Two small cranks on a circuit breaker's main shaft pass its 22° turn to the position flag and to the auxiliary switch, each through a link 4 thick beside the crank, on a 6 mm pin 35 from the shaft's axis. The shaft is 30 in diameter and has a 5 mm cross hole for each crank, whose axis stands at 79° to the arm. The links carry only light spring and inertia loads, but the shaft swings fast, in about 30 ms as the breaker opens. Live contact blades pass 3 to 4 to one side of the cranks, with their front edges as near as 26.5 to the shaft's axis; at least 8 of air must remain to this earthed part. The yearly need is 1200.

The load is light, so the space beside the live blades decides the shape. The crank is a flat lever, laser-cut from 10 mm S235, with its bores reamed, a cross hole drilled for a spring pin, and a blackened finish.

The hub is only 38 across, a wall of 4 round the 30 bore. A blade's edge then passes 26.5 - 19 = 7.5 outside it and 3 to the side, which makes 8 of air; a hub 42 across would leave about 6.

The plate is 10 thick because the 5 mm pin crosses it on edge and needs metal on both sides, here 2.5. The arm tapers to an eye of 7 radius round the 6 mm hole, which keeps the swinging mass low. Both faces are flat, so one piece serves flag and switch, with the link on either side. But neither crank may be turned over: the cross hole would still take its pin, and the arm would stand 180 - 2 x 79 = 22° out, a whole stroke, so that the flag reads closed on an open breaker. So the laser engraves an R, 5 high and 0.2 deep, on the face at +x, which on both cranks goes to the right as seen from the breaker's front. It lies on the arm between the two bores, and nothing of it stands out toward the link.

The model, in OpenSCAD:

```openscad
// Small crank.

$fn = 96;

MAIN_D = 30;
LEVER_T = 10;
SMALL_CRANK = 35;
SMALL_OPEN = 281;

HUB_R = 19;
PIN_HUB_R = 7;
PIN_D = 6;
CROSS_D = 5;
MARK_AT = 23.5;  // from the shaft's axis, between the bores
MARK_DEEP = 0.2;
eps = 1;

pin = SMALL_CRANK * [cos(SMALL_OPEN), sin(SMALL_OPEN)];

module outline() {
    difference() {
        hull() {
            circle(HUB_R);  // the hub keeps 8 from the nearest blade
            translate(pin) circle(PIN_HUB_R);
        }
        circle(d = MAIN_D);
        translate(pin) circle(d = PIN_D);
    }
}

module mark() {  // an R, 5 high
    difference() {
        polygon([[-1.75, -2.5], [-0.95, -2.5], [-0.95, -0.3], [-0.25, -0.3], [0.85, -2.5],
                 [1.75, -2.5], [0.65, -0.3], [1.75, -0.3], [1.75, 2.5], [-1.75, 2.5]]);
        translate([-0.95, 0.5]) square([1.9, 1.2]);
    }
}

difference() {
    rotate([90, 0, 90])
        linear_extrude(LEVER_T, center = true)
            outline();
    rotate([90, 0, 0])
        cylinder(d = CROSS_D, h = 2 * (HUB_R + eps), center = true);
    rotate([90, 0, 90])  // this face goes to the right, seen from the breaker's front
        translate([0, 0, LEVER_T / 2 - MARK_DEEP])
            linear_extrude(MARK_DEEP + eps)
                translate(MARK_AT * pin / SMALL_CRANK) mark();
}
```
